- Front half of a toy robot's chest. With the rear half, split at y = 0, it forms the bearings of waist, neck and arms.
- Datum: waist axis at the floor; front is −y.
- Waist: 28 mm journal, pelvis top at z 66, flange underside at 68.5.
- Neck: 28 mm, with a 31.2 mm flange up to z 126.6 and a 30.4 mm collar from 128.95. A lug at the flange's rear, 5 mm wide, radius 17.3, z 124.2 to 125.7, needs a stop just past 90 degrees.
- Arms: 12 mm hubs at z 115.5, with arms starting at x ±37.4. Inside, 14 mm discs end at x ±33.2. Each hub's lug, radius 7.6, from x ±35.6 outward, needs room to turn; its stop is in the rear half.
- Drive frame: plate from y −6.15 to −7.65, with 3.7 mm holes at x ±26.3, z 93.5.
- Button, 17 by 18 mm at z 101; trim ring, about 58 by 54, at z 96.3.
- Load: 70 N on head or arm.
- 50,000 a year, visible face.

Half of every bearing lies in this shell, so one ABS moulding forms them all and closing the chest traps the joints. The general wall is 2 mm. At the shoulders it grows to 3.4 mm. The race for the hub's lug takes 1.8 of that and leaves 1.6 where a pulled arm's disc comes to rest: 70 N on the ring between 12.3 and 14 mm is 2 MPa over both halves.

Journals get 0.15 mm of play a side. The neck's collar rests on a seat at z 128.8, and two ribs inside stop its lug.

Two bosses locate the drive frame, and the same screws that close the chest clamp it. Two more bosses stand low at x ±27. Carried back to the frame's plate and the parting, with holes 9 mm deep, all four would run on solid for 11 to 16 mm and meet the 2 mm wall 4.6 to 4.8 mm thick, which leaves sink marks. So the bosses stand only 10 mm off the wall, with tips 3.7 mm across at y −13 for the lower pair and −16 for the upper. Their holes run down to the inside of the wall, with 1.2 mm of plastic round them there; the core pins are 9 to 11 mm long, with ends cut to the wall's slope. Deeper holes in long bosses are no way out: their core pins, 20 to 25 mm long and 1.4 mm thin, would bend. Tubes that reach forward to the tips are asked of the rear half's designer for the lower pair, with the screw heads' seats at y −1.5, and of the drive frame's designer for the upper, in front of its 3.7 mm holes. Each tube is 5.6 mm across at its mouth and takes the tip in a socket 3.9 mm wide and 1.5 mm deep, whose floor bears on the tip and has a 2.2 mm hole for the screw. All four screws are 18 mm long and bite 6.5 mm. A lip reaches 1.2 mm into the rear half and hides the joint.

The trim ring lies in a groove 0.8 mm deep with four peg holes. To keep the face clean, the gate hides in a pocket under the front hem, where its stub clears the turning pelvis.

The part in CadQuery (millimetres):

```python
"""Front torso shell."""

import math
import cadquery as cq


class Form:
    def __init__(self, rows, full, at=cq.Plane.XY(), lean=0):
        self.rows, self.full, self.at, self.lean = rows, full, at, lean


DRAFT, SKIN_DRAFT, FIT, RUN = 0.6, 1.2, 0.1, 0.15  # ribs, outer faces; play a side of a seat, and of a journal
FRONT, REAR, FAR = -1, 1, 60
LIP = 1.2
RIB = 1.2
GATE_STUB = 0.5  # what is left of a gate; in a close seat it stands on a flat or in a pocket as deep
PILOT = 1.6  # for 2 mm tapping screws
LONG = 8
SHOULDER_Z = 115.5
NECK_R = 14
NECK_FLANGE_R = 15.6
NECK_Z = 124.2
NECK_COLLAR_R, NECK_SEAT_Z = 15.2, 128.8  # the neck's foot is a thrust collar over a seat in the torso
NECK_STOP_Y = -3.4
TORSO = Form(((65, 31.5, 31.5, 32.5, 30), (72, 33.5, 33.5, 33.5, 30.5), (85, 34.5, 34.5, 34.5, 31), (102.5, 34.5, 34.5, 34, 30.5), (119, 30.5, 30.5, 29, 27),
              (128, 22, 22, 22.5, 21), (129.6, 11, 11, 12, 12)), (3.4, 3.4, 3.1, 3.1), lean=SKIN_DRAFT)
YOKE = Form(((13, 22, 22, 18, 13), (24, 21, 21, 17, 13), (30, 15, 15, 14, 12), (34.5, 10.8, 10.8, 10.8, 10.5), (37, 9.6, 9.6, 9.6, 9.6)), (2, 2, 2, 2),
            cq.Plane(origin=(0, 0, SHOULDER_Z), xDir=(0, 1, 0), normal=(1, 0, 0)))
TORSO_WALL, HEM_Z, HEM_R, TORSO_ROOF_Z, SHOULDER_X = 2, 66.2, 1, 126.9, YOKE.rows[-1][0]
GATE_X, GATE_POCKET = 21, (5, 1.7)  # under the front hem, so that the gate's stub stays clear of the pelvis
SHOULDER_WALL = 3.4  # the hub's bearing; a pull on the arm sets the clutch disc against it
ARM_LUG_R = 7.6
ARM_RACE_X = 35.2
RING_A = 27.8
RING_B = 26.1
RING_Z = 96.3
RING_FULL = 3.4
RING_W = 2.2
RING_SUNK = 0.7
RING_PEG = 1.6
RING_NOTCH = 3  # at the foot of the ring's groove, for the stub of its gate
BUTTON = (17, 18)
BUTTON_R = 4.6
BUTTON_Z = 101
SWITCH_H = 3.4
LOWER_SCREWS, UPPER_SCREWS = ((-27, 73.5), (27, 73.5)), ((-26.3, 93.5), (26.3, 93.5))
BOARD_Y = -21.8
BOARD_Z = 92.5
FRAME_X = 29.6
LOWER_TIP_Y, UPPER_TIP_Y = -13, -16  # the screw bosses stand only 10 mm off the wall, so that short core pins reach it
TIP_D, TIP_HOLE, TIP_FREE = 3.7, 12, 2  # the wall cuts the holes short; ribs leave the tips free for the sockets of rear half and drive frame
HUB_D = 12
JOURNAL_R = 14


def slope(degrees):
    return math.tan(math.radians(degrees))


def blend(rows, t):
    """The row at t (0 to 1) on the smooth curve that the guide rows steer."""
    order = min(3, len(rows) - 1)
    spans = len(rows) - order
    knots = [0] * order + list(range(spans + 1)) + [spans] * order
    first = min(max(int(t * spans), 0), spans - 1)
    near = rows[first:first + order + 1]
    for step in range(1, order + 1):
        shares = [(t * spans - knots[first + k + step]) / (knots[first + k + order + 1] - knots[first + k + step]) for k in range(len(near) - 1)]
        near = [[u + (v - u) * share for u, v in zip(a, b)] for a, b, share in zip(near, near[1:], shares)]
    return near[0]


def solve(function, low, high):
    """Where a rising function passes zero."""
    for _ in range(36):
        middle = (low + high) / 2
        low, high = (low, middle) if function(middle) > 0 else (middle, high)
    return middle


def level(form, t, wall=0.0):
    """The section at t, a wall's thickness inside the skin: height, four reaches, lean."""
    row, before, after = (blend(form.rows, t + step) for step in (0, -1e-4, 1e-4))
    rates = [(b - a) / (after[0] - before[0]) for a, b in zip(before[1:], after[1:])]
    mean = sum(rates) / 4
    rise = wall * mean / math.hypot(1, mean)
    reaches = [max(reach + rate * rise - wall * math.hypot(1, rate), 0.3) for reach, rate in zip(row[1:], rates)]
    return row[0] + rise, *reaches, slope(form.lean) * min(math.hypot(1, rates[0]), 4)


def level_at(form, height, wall=0.0):
    return level(form, solve(lambda t: level(form, t, wall)[0] - height, 0, 1), wall)


def rim(form, section, turn):
    """A point of a section; turn runs from the front (0) by +x (90)."""
    height, left, right, front, back, lean = section
    u, v = math.sin(math.radians(turn)), -math.cos(math.radians(turn))
    full = form.full[(u > 0) + 2 * (v > 0)]
    size = (abs(u) ** full + abs(v) ** full) ** (1 / full)
    y = v / size * (back if v > 0 else front)
    return cq.Vector(u / size * ((right if u > 0 else left) - lean * abs(y)), y, height)


def loop_edge(points):
    """A smooth closed curve through the points."""
    return cq.Edge.makeSpline(points, periodic=True, parameters=list(range(len(points) + 1)))


def outline(form, section):
    points = [rim(form, section, 180 + 360 * k / 32) for k in range(32)]
    return cq.Wire.assembleEdges([loop_edge(points)]).moved(form.at.location)


def body(form, wall=0.0):
    count = 3 * len(form.rows) - 4
    return cq.Solid.makeLoft([outline(form, level(form, k / (count - 1), wall)) for k in range(count)])


def skin_y(form, x, z, wall=0.0):
    """How far forward the skin lies at (x, z)."""
    section = level_at(form, z, wall)
    return rim(form, section, solve(lambda turn: rim(form, section, turn).x - x, -90, 90)).y


def band(loops):
    """A closed ring. Its faces run from each loop of points to the next."""
    edges = [loop_edge(loop) for loop in loops]
    faces = [cq.Face.makeRuledSurface(a, b) for a, b in zip(edges, edges[1:] + edges[:1])]
    return cq.Solid.makeSolid(cq.Shell.makeShell(faces)).fix()


def post(start, way, length, d, draft=DRAFT):
    """A round from start along way, d across there, growing by the draft (shrinking, if that is negative)."""
    start, way = cq.Vector(start), cq.Vector(way)
    if draft:
        return cq.Solid.makeCone(d / 2, d / 2 + length * slope(draft), length, start, way)
    return cq.Solid.makeCylinder(d / 2, length, start, way)


def block(xs, ys, zs):
    return cq.Solid.makeBox(*(abs(b - a) for a, b in (xs, ys, zs)), cq.Vector(min(xs), min(ys), min(zs)))


def rib(xs, zs, y0, y1, draft=DRAFT):
    """A block along y, at size at y0, growing by the draft toward y1 (shrinking, if that is negative: a pocket)."""
    (x0, x1), (z0, z1), grow = sorted(xs), sorted(zs), abs(y1 - y0) * slope(draft)

    def corners(y, g):
        points = [(x0 - g, y, z0 - g), (x1 + g, y, z0 - g), (x1 + g, y, z1 + g), (x0 - g, y, z1 + g)]
        return cq.Wire.makePolygon([cq.Vector(p) for p in points], close=True)

    return cq.Solid.makeLoft([corners(y0, 0), corners(y1, grow)], True)


def about(middle, width):
    return middle - width / 2, middle + width / 2


def between(z0, z1, reach=FAR):
    """What lies between a floor and a roof that both have draft from the parting."""
    drop = FAR * slope(DRAFT)
    points = [(0, z0), (FAR, z0 + drop), (FAR, z1 - drop), (0, z1), (-FAR, z1 - drop), (-FAR, z0 + drop)]
    return cq.Workplane("YZ").polyline(points).close().extrude(reach, both=True)


def beside(x0, x1):
    """What lies between two sides that both have draft from the parting."""
    return between(x0, x1, 4 * FAR).rotate((0, 0, 0), (0, 1, 0), 90)


def parted(core):
    """The front side of a lip joint: its lip, as large as core, stands LIP into the rear half."""
    lip = core.intersect(block((-FAR, FAR), (-LIP, LIP), (0, 4 * FAR)))
    return block((-FAR, FAR), (0, FRONT * FAR), (-2 * FAR, 4 * FAR)).fuse(lip).clean()


def pilot(start, way, depth, d=PILOT):
    """The cored hole of a tapping screw, at size half-way down."""
    return post(start, way, depth, d + depth * slope(DRAFT), -DRAFT)


def ring_loop(aside, wall):
    """Points round the chest ring, aside from its middle line and a wall's depth under the skin."""
    points = []
    for k in range(40):
        u, v = math.sin(math.tau * k / 40), -math.cos(math.tau * k / 40)
        size = (abs(u) ** RING_FULL + abs(v) ** RING_FULL) ** (1 / RING_FULL)
        x, z = (RING_A + aside) * u / size, RING_Z + (RING_B + aside) * v / size
        points.append(cq.Vector(x, skin_y(TORSO, x, z, wall), z))
    return points


def ring_pegs(d, length):
    return [post(point - cq.Vector(0, 0.5, 0), (0, REAR, 0), length, d, 0) for point in ring_loop(0, RING_SUNK)[5::10]]


def button_prism(grow):
    """The button's outline through the chest, with draft toward the front."""
    grow += 6 * slope(DRAFT)
    profile = cq.Sketch().rect(BUTTON[0] + 2 * grow, BUTTON[1] + 2 * grow).vertices().fillet(BUTTON_R + grow)
    return cq.Workplane("XZ", origin=(0, BOARD_Y - SWITCH_H, BUTTON_Z)).placeSketch(profile).extrude(FAR / 4, taper=DRAFT).val()


def torso_bores():
    """Journals of the waist, the neck and both shoulders, and the seat of the neck's collar."""
    return [post((0, 0, BOARD_Z), (0, 0, -1), FAR, 2 * (JOURNAL_R + RUN), 0), post((0, 0, BOARD_Z + 1), (0, 0, 1), FAR, 2 * (NECK_R + RUN), 0),
            *[post((hand * FRAME_X, 0, SHOULDER_Z), (hand, 0, 0), FAR, HUB_D + 2 * RUN, 0) for hand in (-1, 1)],
            post((0, 0, NECK_SEAT_Z), (0, 0, 1), FAR, 2 * (NECK_COLLAR_R + RUN), 0)]


def shoulder_races():
    """The ways of the hubs' lugs."""
    left = (
        cq.Workplane("YZ", origin=(FRAME_X, 0, SHOULDER_Z))
        .circle(ARM_LUG_R + 2 * RUN)
        .extrude(FAR)
        .intersect(beside(ARM_RACE_X, FAR))
    )
    return [left.val(), left.mirror("YZ").val()]


def torso_body(wall=0.0):
    torso = cq.Workplane(obj=body(TORSO, wall)).intersect(between(HEM_Z + wall, TORSO_ROOF_Z if wall == TORSO_WALL else 4 * FAR))
    if not wall:
        torso = torso.edges().filter(lambda e: e.BoundingBox().zmax < HEM_Z + 1 and e.geomType() != "LINE").fillet(HEM_R)
    yoke = cq.Workplane(obj=body(YOKE, wall)).intersect(beside(0, SHOULDER_X - (SHOULDER_WALL if wall == TORSO_WALL else wall) - 0.02))
    return torso.union(yoke).union(yoke.mirror("YZ")).val()


def gate_pockets():
    """Room for the stubs of the front shell's own gate, and of the chest ring's."""
    low = RING_Z - RING_B - RING_W / 2
    return [rib(about(GATE_X, GATE_POCKET[0]), about(HEM_Z, 2 * GATE_STUB), -GATE_POCKET[1], 0),
            rib(about(0, RING_NOTCH), about(low, 2 * GATE_STUB), skin_y(TORSO, 0, low, RING_SUNK), -FAR)]


screws = [(x, y, z) for places, y in ((LOWER_SCREWS, LOWER_TIP_Y), (UPPER_SCREWS, UPPER_TIP_Y)) for x, z in places]
stop_x = NECK_FLANGE_R + 2 * RUN
inside = torso_body(TORSO_WALL)

room = (
    inside
    .cut(*[rib((x, math.copysign(FAR, x)), about(z, RIB), y - TIP_FREE, FRONT * FAR) for x, y, z in screws])
    .cut(*[post(screw, (0, FRONT, 0), FAR, TIP_D) for screw in screws])
    .cut(*[rib((hand * stop_x, hand * (stop_x + RIB)), (NECK_Z, NECK_Z + LONG), NECK_STOP_Y, -FAR / 2) for hand in (-1, 1)])  # stops of the neck
    .clean()
)

shell = (
    torso_body()
    .cut(*torso_bores())
    .cut(*shoulder_races())
    .cut(room)
    .intersect(parted(torso_body(TORSO_WALL / 2 - FRONT * FIT / 2)))
    .clean()
)

inner, outer = -RING_W / 2 - FIT, RING_W / 2 + FIT
groove = [ring_loop(aside, wall) for aside, wall in ((inner, RING_SUNK + FIT), (inner, -1), (outer, -1), (outer, RING_SUNK + FIT))]
holes = [pilot(screw, (0, FRONT, 0), TIP_HOLE) for screw in screws]
shell = (
    shell.cut(band(groove))
    .cut(*ring_pegs(RING_PEG + 2 * FIT, 4), button_prism(RUN), *gate_pockets())
    .cut(*[hole.intersect(inside) for hole in holes])  # their ends follow the inside of the wall
    .clean()
)

result = cq.Workplane(obj=shell)
```
